This part closes the upper end of a spring balancer's housing and takes its whole pull.

- Housing: a drawn steel tube, 194 mm outside and 182 mm inside, the bore with the mill's usual tolerance.
- Outside: the neck of a link eye, 60 x 40 mm, bears on the middle of the end face, which is the datum. Above it the eye widens to 110 mm, still 40 mm thick. An M24 hexagon bolt, its 15 mm head inside the housing, holds it.
- Inside: the end of a moving drawbar comes up to 37 mm below the datum.
- Pull: up to 14.8 kN, varying with every lift.
- Service: from outside, a fitter must be able to hold back the piston below against 5.7 kN. Its face is 168 mm across, with a nut in the middle. In service these openings are shut.
- Hosed down. 300 a year.

The drawbar's end sets the thickness. Of the 37 mm the bolt's head takes 15 mm, so a 20 mm disc leaves 2 mm of air. That is also strong enough: half the pull, 7.4 kN, at a mean lever of 48 mm bends the disc about its diameter, and with all its holes on that line it sees about 40 MPa on average. The rim of the middle hole sees the most, by the handbook's formula for a plate loaded there 2.7 x 14,800 / 20² = 100 MPa, about a third of the yield point of S355 bar this thick.

I turn it from S355 bar, which welds well to the tube. The outer 10 mm is as wide as the tube and rests on its end, so the weld runs round a flush joint. A plain chamfer of 0.8 mm is too little there for a pull that varies with every lift: the weld then fuses perhaps half of the tube's 6 mm wall, and the pull works at the open root. So the lower edge of the outer 10 mm has a bevel of 5 mm at 45°, which leaves a 1 mm land on the tube for the first pass to melt. The inner 10 mm is a spigot of 180.4 mm, loose enough to enter any drawn tube.

A 25 mm hole takes the M24 bolt. Two M10 threads face each other on a 112 mm circle. Long screws in them press on the piston, 2.85 kN each, and short ones shut them in service.

The part in FreeCAD (millimetres):

```python
"""Balancer cap.

z runs up the balancer from its lower pivot: the outer end face, the datum, lies at z = 920, and the housing's inside is below the cap. x runs along the link eye's width.
"""

import math
import FreeCAD as App
import Part
from FreeCAD import Vector

TOP = Vector(0, 0, 1)
LEAD_IN = 0.8  # chamfer at seats and shaft ends


def polar(length, angle, z=0):
    return Vector(length * math.cos(math.radians(angle)), length * math.sin(math.radians(angle)), z)


LOWER_ARM = 1280
BALANCER_RISE = 270  # its anchor above the shoulder
BALANCER_LENGTH = LOWER_ARM - BALANCER_RISE
EYE_LENGTH = 90
TUBE_D = 194
TUBE_BORE = 182
WELD_BEVEL = 5  # at 45 degrees; it leaves a land of 1 mm on the tube's wall
IN_TUBE = TUBE_BORE - 1.6  # the spigot enters the tube as drawn, whatever its tolerance


def revolved(points):
    """A body of revolution about z from (radius, z) points."""
    corners = [Vector(r, 0, z) for r, z in points]
    face = Part.Face(Part.makePolygon(corners + corners[:1]))
    return face.revolve(Vector(0, 0, 0), TOP, 360)


BALANCER_TOP = BALANCER_LENGTH - EYE_LENGTH
START = BALANCER_TOP - 20
TUBE_END = BALANCER_TOP - 10
BORE_D = 25
JACKING_HOLES = [polar(112 / 2, a, START - 1) for a in (35, 215)]
JACKING_D = 10  # M10, through

piece = revolved([
    # outside, with the weld bevel above the spigot
    (IN_TUBE / 2 - LEAD_IN, START),
    (IN_TUBE / 2, START + LEAD_IN),
    (IN_TUBE / 2, TUBE_END),
    (TUBE_D / 2 - WELD_BEVEL, TUBE_END),
    (TUBE_D / 2, TUBE_END + WELD_BEVEL),
    (TUBE_D / 2, BALANCER_TOP - LEAD_IN),
    (TUBE_D / 2 - LEAD_IN, BALANCER_TOP),
    # bore
    (BORE_D / 2 + LEAD_IN, BALANCER_TOP),
    (BORE_D / 2, BALANCER_TOP - LEAD_IN),
    (BORE_D / 2, START + LEAD_IN),
    (BORE_D / 2 + LEAD_IN, START),
])

for at in JACKING_HOLES:
    piece = piece.cut(Part.makeCylinder(JACKING_D / 2, BALANCER_TOP - START + 2, at, TOP))

result = piece
Part.show(result)
```
